- Ballast for a small underwater vehicle: it levels the vehicle and leaves it barely buoyant in fresh water.
- Wanted: 2.2 N of weight in water, centred 10 to 20 mm aft of the bar it sits on.
- Seat: the flat top of a 10 mm square stainless bar that runs across the vehicle. Two M5 × 20 screws come up through the bar on its axis, 12 mm either side of the centre plane.
- Ahead: a flat upright face 5 mm in front of the bar's axis.
- Above: a housing tube, 22 mm over the bar's top.
- Sideways: free to 50 mm either side. Nuts stand behind the bar, just below its top, so nothing may hang lower than that.
- Lakes and chlorinated pools.
- 10 a year.

The weight has to be heavy in water, low, and indifferent to chlorine. Stainless 316 does that and matches the bar it touches, so the two don't corrode each other. Flat bar, 80 × 10 mm, needs only a saw cut at each end. At 40 mm long it has 31.6 cm³; at 8 g/cm³ less the water it displaces, that is 221 g, or 2.2 N. If the pool shows a different need, the saw sets a new length.

Ten millimetres of thickness leaves 12 mm under the tube. The two M5 threads go right through, 24 mm apart, and the screws fill them after passing the bar. They lie 15.5 mm ahead of the block's middle, which puts the centre of mass that far aft of the bar and leaves 0.5 mm between the front edge and the upright face.

The model, in build123d:

```python
"""Trim weight. The origin is the middle of its underside, level with the bar's top and 15.5 mm aft of the bar's axis; y points aft."""

from build123d import *

EDGE = 0.5  # gap to the upright face ahead
SIDES = (1, -1)
BAR = 10
WEIGHT = (80, 40, 10)  # sawn to leave the vehicle level and 1.5 N light in fresh water
WEIGHT_X = 12  # of its screws
ON_FLOOR = (Align.CENTER, Align.CENTER, Align.MIN)
WEIGHT_HOLE_Y = BAR / 2 - EDGE - WEIGHT[1] / 2  # its front edge stands clear of the upright face
WEIGHT_HOLES = [(s * WEIGHT_X, WEIGHT_HOLE_Y) for s in SIDES]

with BuildPart() as weight:
    Box(*WEIGHT, align=ON_FLOOR)
    with Locations(*WEIGHT_HOLES):
        Hole(5 / 2)

result = weight.part
```
